At the rear of a bench instrument, eight liquid unions (M10, at x 55 to 211 in steps of 26, and at 237) and two M16 sockets (x −17 and 17) need a mount, all 22 above the base, behind a window in the rear panel that spans x −32 to 262 and 9 to 37 high. The datum is an M4 thread in the base, 12 ahead of the panel's inner face, with a second at x 259; a drip tray 10 high, with a leak sensor in it that reaches 11 above the base, must slide out rearwards between x 32 and 228 once the panel is off. Expect drips of 85 % phosphoric and dilute hydrochloric acid and 20 N of push on any union, stay within x −55 to 295 and 50 high, and plan for 120 a year.

An angle does this: a wall 42 high for the fittings and a foot 20 deep for the screws, laser cut and bent from 1.5 mm 304 because the unions will drip. It stands cold phosphoric acid, but hydrochloric acid pits it: wipe such drips off with a wet cloth, and take the panel off to reach those behind the wall. It is 310 long and laps the panel's window by 8 at each end.

The tray decides the rest. An arch 198 wide and 11.5 high is cut through foot and wall, 1 mm clear of the tray at each side, 1.5 above its rim and 0.5 above its sensor, so the foot survives only as two ends, each with a screw. Above the arch 30.5 mm of wall remains, or 20.3 beside a 10.2 hole. A 20 N push at mid-span gives 20 × 198 / 4 = 990 N mm over 7.6 mm³, or 130 MPa, below 304's yield of about 205. With the panel on, the wall closes the window and no hand gets behind a union, so push no harder than 20 N; for a tighter line, take the panel off and hold the union from behind.

The part in CadQuery (millimetres):

```python
"""Port bracket.

The origin is the instrument's front left corner, on the bench: x runs to the right as seen from the front, y backwards, z up.
The brief's datum, the M4 thread in the base, lies at x 75, y 466.5, z 20.
"""

import cadquery as cq

SHEET = 1.5
BEND = 1.5  # inside radius on the brake
FLANGE, FLANGE_HOLE = 20, 12  # a fixing flange, and its holes from the outside
CLEAR = {3: 3.4, 4: 4.5, 5: 5.5, 6: 6.6}
DEPTH = 480
FLOOR = 20
SHELL_BACK = DEPTH - SHEET
PORT_X, DRAIN_PORT_X, PORT_Z = (130, 156, 182, 208, 234, 260, 286), 312, 42
PORT_SPAN, PORT_H, PORT_ARCH = (35, 345), 42, 11.5  # the drip tray slides out under the arch
SOCKET_X = (58, 92)
SOCKET_D = 16
PORT_D = 10
PORT_FIXINGS = [(75, SHELL_BACK - FLANGE_HOLE), (334, SHELL_BACK - FLANGE_HOLE)]
DRIP_TRAY_X = (107, 303)


def holes(plane, d, points, depth=2 * SHEET):
    return plane.pushPoints(points).circle(d / 2).extrude(depth)


def block(xs, ys, zs):
    return cq.Workplane("XY", origin=(xs[0], ys[0], zs[0])).box(
        xs[1] - xs[0], ys[1] - ys[0], zs[1] - zs[0], centered=False
    )


level = cq.Workplane("XY", origin=(0, 0, FLOOR))
front = cq.Workplane("XZ", origin=(0, SHELL_BACK, 0))
outer = BEND + SHEET

bracket = (
    cq.Workplane("YZ", origin=(PORT_SPAN[0], 0, 0))
    .moveTo(SHELL_BACK, FLOOR + PORT_H)
    .lineTo(SHELL_BACK, FLOOR + outer)
    .tangentArcPoint((SHELL_BACK - outer, FLOOR), relative=False)
    .lineTo(SHELL_BACK - FLANGE, FLOOR)
    .lineTo(SHELL_BACK - FLANGE, FLOOR + SHEET)
    .lineTo(SHELL_BACK - outer, FLOOR + SHEET)
    .tangentArcPoint((SHELL_BACK - SHEET, FLOOR + outer), relative=False)
    .lineTo(SHELL_BACK - SHEET, FLOOR + PORT_H)
    .close()
    .extrude(PORT_SPAN[1] - PORT_SPAN[0])
    .cut(block((DRIP_TRAY_X[0] - 1, DRIP_TRAY_X[1] + 1), (SHELL_BACK - FLANGE, SHELL_BACK), (FLOOR, FLOOR + PORT_ARCH)))
    .cut(holes(level, CLEAR[4], PORT_FIXINGS))
    .cut(holes(front, PORT_D + 0.2, [(x, PORT_Z) for x in (*PORT_X, DRAIN_PORT_X)]))
    .cut(holes(front, SOCKET_D + 0.2, [(x, PORT_Z) for x in SOCKET_X]))
)

result = bracket
```
